A robot's shoulder joint must be stopped mechanically at both ends of a 280 degree range. The stop goes on the fixed front of the joint's motor, which is 120 mm across and has a 70 mm pilot and ten M4 threads on a 106 mm circle, one of them level with the axis at the rear; 7.5 mm in front of that face turns an adapter, from which an M5 screw head, 8.5 mm across, stands 5 mm toward the motor at a radius of 40.5 mm. Counted upward from the rear, the head's centre must be free to travel from 50 degrees down through the bottom and up to 130 degrees, the motor can push with 120 N m, and 300 stops are needed a year.

Both end positions lie above the axis, so metal is needed only there. The part is half a ring, 120 mm across and cut off 3 mm above the axis. It is milled from 6061 plate, since the stop's flanks and the edge on the pilot need accurate places.

At 7 mm thick it leaves 0.5 mm to the adapter and overlaps the screw head by 4.5 mm. A lug at the top reaches inward to the pilot, with 0.05 mm of play, and its flanks meet the head at 50 and 130 degrees. Elsewhere the inner edge stands back to a radius of 45.25 mm, 0.5 mm clear of the head.

Full torque brings 120 / 0.0405 = 3 kN onto a flank. Four sunk M4 screws, at 36, 72, 108 and 144 degrees, hold the ring. A round head touches the flank along a line, so repeated blows at full torque will mark the aluminium; the controller should stop the arm first.

The part in build123d (millimetres):

```python
"""J1 stop ring, as it stands on the left arm. x runs outward along the joint's axis from the robot's middle, y to the rear and z up; the motor's front face is at x = 84."""

import math
from collections import namedtuple
from build123d import *

X = Vector(1, 0, 0)
UP = (Align.CENTER, Align.CENTER, Align.MIN)
DOWN = (Align.CENTER, Align.CENTER, Align.MAX)
J1_RANGE = (-80, 200)
PILOT_PLAY = 0.1  # a mounting ring's bore over the actuator's pilot
STOP_ROOM, STOP_PLAY = 0.5, 0.05  # round a stop screw's head in its sector, and left at the end of the range
CLEARANCE = {2: 2.4, 2.5: 2.9, 3: 3.4, 4: 4.5, 5: 5.5, 6: 6.6, 8: 9}
COUNTERBORE = {2: 4.3, 2.5: 5, 3: 6.2, 4: 7.5, 5: 9.5, 6: 11, 8: 14}
CAP, SUNK, BUTTON = "ISO4762", "ISO10642", "ISO7380"
HEAD = {  # diameter, height, key
    CAP: {2: (3.8, 2, 1.5), 2.5: (4.5, 2.5, 2), 3: (5.5, 3, 2.5), 4: (7, 4, 3), 5: (8.5, 5, 4), 6: (10, 6, 5), 8: (13, 8, 6)},
    SUNK: {3: (6.72, 1.86, 2), 4: (8.96, 2.48, 2.5), 8: (17.92, 4.96, 5)},
    BUTTON: {3: (5.7, 1.65, 2), 6: (10.5, 3.3, 4)},
}
Actuator = namedtuple("Actuator", "name d length proud pilot flange out_m out_pcd pin m count front_pcd rear_pcd rear_d socket_angle")
LARGE = Actuator("Large", 120, 56, 3, 70, 48, 5, 36, 6, 4, 10, 106, 86, 100, 18)
J1_FACE = 87  # J1 output face from the robot's middle
J1_RING_T, J1_RING_EDGE, LARGE_STOP_R = 7, 3, 40.5
ADAPTER_RIM = 76.5  # measured back from the shoulder's centre, which is 168 mm from the robot's middle


def sin(degrees):
    return math.sin(math.radians(degrees))


def cos(degrees):
    return math.cos(math.radians(degrees))


def polar(r, angles):
    return [(r * cos(a), r * sin(a)) for a in angles]


def at_x(x, points):
    return [Vector(x, y, z) for y, z in points]


def on_x(x):
    return Plane.YZ.offset(x)


def facing(point, way):
    return Plane(point, z_dir=way).location


J1 = Plane((J1_FACE, 0, 0), x_dir=(0, cos(72), sin(72)), z_dir=X)
Screws = namedtuple("Screws", "kind d length grip out seats sunk")


def screws(kind, d, length, thickness, out, faces, sunk=0):
    """Screws through a piece of that thickness, at these points of its outer face."""
    return Screws(kind, d, length, thickness - sunk, out, [Vector(p) - out * sunk for p in faces], sunk)


def through(plane, kind, d, length, thickness, points, sunk=0):
    """Screws through a piece that lies on the plane."""
    return screws(kind, d, length, thickness, plane.z_dir, [plane.from_local_coords((u, v, thickness)) for u, v in points], sunk)


def on_front(plane, size, length, thickness, holes, sunk=0, kind=CAP):
    return through(plane.offset(-size.proud), kind, size.m, length, thickness, polar(size.front_pcd / 2, [k * 360 / size.count for k in holes]), sunk)


J1_RING_SCREWS = on_front(J1, LARGE, 10, J1_RING_T, (-1, 0, 1, 2), 4.2)
J1_STOP = screws(CAP, 5, 8, 0, X, at_x(ADAPTER_RIM, polar(LARGE_STOP_R, [sum(J1_RANGE) / 2 - 90])))


def clear(*sets, above=0):
    """Clearance holes for these screws, with their counterbores or countersinks."""
    for s in sets:
        with Locations(*[facing(p, s.out) for p in s.seats]):
            Cylinder(CLEARANCE[s.d] / 2, s.grip, align=DOWN, mode=Mode.SUBTRACT)
            if s.kind == SUNK:
                rim = HEAD[SUNK][s.d][0] / 2
                Cone(CLEARANCE[s.d] / 2, rim, rim - CLEARANCE[s.d] / 2, align=DOWN, mode=Mode.SUBTRACT)
            elif s.sunk + above:
                Cylinder(COUNTERBORE[s.d] / 2, s.sunk + above, align=UP, mode=Mode.SUBTRACT)


def stop_sector(radius, d, start, end):
    """Inside a sketch: the room in which a stop screw's head swings from one angle to the other."""
    r, short = HEAD[CAP][d][0] / 2 + STOP_ROOM, math.degrees((STOP_ROOM - STOP_PLAY) / radius)
    start, end = start + short, end - short
    arc = Edge.make_three_point_arc(*polar(radius + r, (start, (start + end) / 2, end)))
    add(Face(Wire([Edge.make_line((0, 0), arc @ 0), arc, Edge.make_line(arc @ 1, (0, 0))])), mode=Mode.SUBTRACT)
    for angle, point in zip((start, end), polar(radius / 2, (start, end))):
        with Locations(point):
            SlotCenterToCenter(radius, 2 * r, rotation=angle, mode=Mode.SUBTRACT)


swing = (J1_RANGE[1] - J1_RANGE[0]) / 2
with BuildPart() as ring:
    with BuildSketch(on_x(J1_FACE - LARGE.proud)):
        Circle(LARGE.d / 2)
        Circle((LARGE.pilot + PILOT_PLAY) / 2, mode=Mode.SUBTRACT)
        stop_sector(LARGE_STOP_R, J1_STOP.d, -90 - swing, swing - 90)
        with Locations((0, J1_RING_EDGE)):
            Rectangle(2 * LARGE.d, LARGE.d, align=(Align.CENTER, Align.MAX), mode=Mode.SUBTRACT)
    extrude(amount=J1_RING_T)
    clear(J1_RING_SCREWS)

result = ring.part
```
